Each leg of a toy robot swings 12° fore and aft on a stub shaft in the pelvis. Datum: hip axis at the robot's middle, x outward, z up.

- The pelvis, in ABS, offers a bore from x 10.65 to 17.3, which narrows outward from 9.07 to 8.93 mm, 0.6° a side.
- The thigh starts at x 18.3 and must turn with the stub. A 2.6 x 8 tapping screw enters from outside, its head seated at x 30.
- A 3 mm steel pin on the axis joins left and right stubs, and reaches x 20.
- A 5 mm ball at x 9, z -11 links the legs. The stub must push it fore and aft with up to 20 N, and let it rise and fall.
- Nothing may reach further in than x 7.35.
- A 90 N downward pull acts at x 27.
- It runs dry, and one piece should fit both sides.
- 200,000 a year, two to a robot.

Dry running in ABS points to acetal, and one moulding can join shaft, key and fork. The journal is 9 mm thick and tapers slightly with its bore, so it leaves the mould along its axis.

At the pelvis face, 90 N acts on a lever of 27 - 17.3 = 9.7 mm. That is 870 N mm on an 8.8 mm section with a 3.1 mm bore, about 13 MPa.

Beyond the journal, two flats 6.8 mm apart carry the turning force into the thigh, and the screw only holds it on. Its pilot and the bore for the steel pin come from opposite ends, with 1 mm left between them.

The fork is 3 mm thick. Its slot is 5.1 mm wide and open below, so the ball is driven fore and aft but can rise and fall. The fork is alike front and back, so a half turn makes it the other side's stub.

The model, in build123d:

```python
"""Hip stub. Turns in the pelvis."""

import math
from build123d import *

LEG_X = 27
WALL = 1.5
PIN_DRAFT = 0.6
FIT = 0.1  # on the diameter of the pivots that keep the body upright
BIG = (2.6, 8, 4.9, 2.05)
THIGH_ROWS = [(-1.5, -14.5, 14.5, -16.1, 13.9, 2.5, 2.5), (0.5, -16, 16, -16.5, 14.3, 3, 3), (10, -16, 16, -16.5, 14.3, 3.5, 4),
              (20, -15.8, 15.6, -16.5, 12.7, 3.5, 4), (27, -15.4, 15.4, -14.4, 11.6, 3.5, 3.8), (32, -15, 15.3, -13.8, 10.8, 3.5, 3.6),
              (38, -14.5, 15.3, -8.7, 9.8, 3, 3), (54, -13, 14.9, -8.7, 7.3, 2.5, 2.5), (59, -10, 10.5, -8.7, 6.2, 2, 2.2), (62, -5, 5, -8.7, 3.5, 2, 2)]
STUB_D, STUB_FLATS, STUB_END = 9, 6.8, 28.5
HIP_PIN = (3, 40)
ROCKER_Z = -11
ROCKER_ARM = 9
ROCKER_BALL = 5
FORK_T = 3
FORK = [(0, 0), (3.5, 0), (3.5, -3), (4.9, -7.5), (4.9, -12), (4, -13), (0, -13)]
ACROSS = {"x": "yzx", "y": "xzy", "z": "xyz"}
CUT = Mode.SUBTRACT


def tan(degrees):
    return math.tan(math.radians(degrees))


def spot(axes, *values):
    """The point that has these values on the axes named."""
    return Vector(*(values[axes.index(a)] for a in "xyz"))


def box(a0, a1, b0, b1):
    return [(a0, b0), (a1, b0), (a1, b1), (a0, b1)]


def flipped(outline):
    return [(-p[0], *p[1:]) for p in outline[::-1]]


def both(half):
    """A symmetric outline from its right half."""
    half = [p for p, q in zip(half, [half[1], *half[:-1]]) if p[0] or p[1] != q[1]]
    return half + [p for p in flipped(half) if p[0]]


def inset(outline, by):
    """An outline with every side moved inward."""
    pairs = list(zip(outline, outline[1:] + outline[:1]))
    turn = math.copysign(1, sum(p[0] * q[1] - q[0] * p[1] for p, q in pairs))
    normals = [Vector(p[1] - q[1], q[0] - p[0]).normalized() * turn for p, q in pairs]
    steps = [(m + n) * (by / (1 + m.dot(n))) for m, n in zip(normals[-1:] + normals, normals)]
    return [(p[0] + s.X, p[1] + s.Y, *p[2:]) for p, s in zip(outline, steps)]


def ring(axis, outline, h, r=0):
    """An outline as a wire at h along the axis. Its corners are rounded by r, or by a point's third value."""
    points = [spot(ACROSS[axis], p[0], p[1], h) for p in outline]
    corners = []
    for before, p, after, given in zip(points[-1:] + points, points, points[1:] + points[:1], outline):
        radius = given[2] if len(given) > 2 else r
        a, b = (before - p).normalized(), (after - p).normalized()
        half = math.acos(a.dot(b)) / 2
        run = radius / math.tan(half)
        corners.append([p + a * run, p + (a + b).normalized() * (radius / math.sin(half) - radius), p + b * run] if radius else [p])
    edges = []
    for corner, following in zip(corners, corners[1:] + corners[:1]):
        edges += [Edge.make_three_point_arc(*corner)] if len(corner) > 1 else []
        edges.append(Edge.make_line(corner[-1], following[0]))
    return Wire(edges)


def slab(axis, outline, *levels, r=0):
    """An outline lofted along an axis through levels (height, inset)."""
    return Solid.make_loft([ring(axis, inset(outline, by), h, r) for h, by in levels], ruled=True)


def pad(axis, outline, h0, h1, draft=0, r=0):
    """An outline extruded from h0 to h1, narrowing by the draft."""
    if draft:
        return slab(axis, outline, (h0, 0), (h1, abs(h1 - h0) * tan(draft)), r=r)
    return Solid.extrude(Face(ring(axis, outline, h0, r)), spot(ACROSS[axis], 0, 0, h1 - h0))


def rod(axis, at, d, h0, h1, draft=0):
    """A cylinder of diameter d at h0 that runs to h1, narrowing by the draft."""
    plane = Plane(spot(ACROSS[axis], *at, h0), z_dir=spot(ACROSS[axis], 0, 0, h1 - h0))
    long = abs(h1 - h0)
    return Solid.make_cone(d / 2, d / 2 - long * tan(draft), long, plane) if draft else Solid.make_cylinder(d / 2, long, plane)


def pilot(axis, at, screw, h0, h1):
    """The hole in which a tapping screw cuts its thread."""
    return rod(axis, at, screw[3] + 0.1, h0, h1, PIN_DRAFT)


def stub_key(x0, x1, extra):
    """The stub's end with its two flats."""
    half = (STUB_FLATS + extra) / 2
    return rod("x", (0, 0), STUB_D - 0.3 + extra, x0, x1, PIN_DRAFT) & pad("x", box(-half, half, -STUB_D, STUB_D), x0 - 1, x1 + 1, PIN_DRAFT)


inner, shoulder = ROCKER_ARM - FORK_T / 2, LEG_X + THIGH_ROWS[-1][3] - 0.2
with BuildPart() as stub:
    with BuildSketch(Plane.YZ.offset(inner)):
        Circle(STUB_D / 2 + 1.5)
        Polygon(*both(FORK)[::-1], align=None)
        with Locations((0, ROCKER_Z - 2)):
            SlotOverall(ROCKER_BALL + 4.6, ROCKER_BALL + FIT, rotation=90, mode=CUT)
    extrude(amount=FORK_T)
    add([rod("x", (0, 0), STUB_D, ROCKER_ARM, shoulder, PIN_DRAFT), stub_key(shoulder - 1, STUB_END, 0)])
    chamfer(stub.faces().sort_by(Axis.X)[-1].edges(), 0.4)
    add([rod("x", (0, 0), HIP_PIN[0] + 0.05, HIP_PIN[1] / 2 + 0.3, 0, -PIN_DRAFT), pilot("x", (0, 0), BIG, STUB_END + 1, STUB_END + WALL - BIG[1] - 0.7)], mode=CUT)

result = stub.part
```
